- Finger grip for a spring-loaded syringe clamp. The user lifts it by 31, swings it a quarter turn and lets it down, often with gloves on.
- It also fastens the clamp's arm: screwed down, it presses the arm's hub against a shoulder on the post.
- Datum: top face of the hub, on the post's axis. The hub is 13 across.
- The post's M4 thread stands 5.5 above the datum.
- The pull rises to 10 N at full lift.
- Room: no higher than 25 above the datum.
- Wiped daily, with salt solution about.
- 1,000 pieces a year.

Lifting is the main motion, so fingertips need an edge to pull under. A head 19 mm across and 5.5 mm thick sits on a 13 mm neck, 5.5 mm high. That leaves a 3 mm overhang all round, with room beneath it for fingertips. The neck matches the hub, so the clamping face is as wide as the arm allows. The head's edges are chamfered 0.8 mm for the gloves.

The M4 thread is blind, so the top stays closed and wipes clean. It is 6.8 mm deep for a stud of 5.5 mm, so the neck seats on the hub before the stud bottoms. About 5 mm of thread in aluminium is ample for 10 N. The clamp is swung by the knob, and anticlockwise that tends to unscrew it and free the arm, so the knob is fitted with thread glue.

Every surface is round about one axis, so the knob is turned from 6061 bar, tapped from the neck side, parted off and faced. Anodising protects it from salt. The total height is 11 mm.

The part in OpenSCAD (millimetres):

```openscad
// Clamp knob.

$fn = 96;
eps = 0.01;

ARM_W = 13;
KNOB_D = 19;
KNOB_T = 5.5;
KNOB_H = 11;
KNOB_EDGE = 0.8;
KNOB_THREAD = 6.8;
KNOB_HOLE = 8.2;
POST_THREAD = 4;

// A hole along -z from the origin, with, if drilled blind, the drill's point.
module bore(d, depth, point = false) {
    tip = point ? d / 2 * tan(20) : 0;
    rotate_extrude()
        polygon([[0, eps], [0, -depth - tip], [d / 2, -depth], [d / 2, eps]]);
}

// A blind tapped hole along -z.
module tapped(d, pitch, thread, depth) {
    bore(d, thread);
    bore(d - pitch, depth, point = true);
}

neck = ARM_W / 2;
r = KNOB_D / 2;
c = KNOB_EDGE;
under = KNOB_H - KNOB_T;

difference() {
    rotate_extrude()
        polygon([
            [0, 0], [neck, 0], [neck, under], [r - c, under],
            [r, under + c], [r, KNOB_H - c], [r - c, KNOB_H], [0, KNOB_H]
        ]);
    rotate([180, 0, 0])
        tapped(POST_THREAD, 0.7, KNOB_THREAD, KNOB_HOLE);
}
```
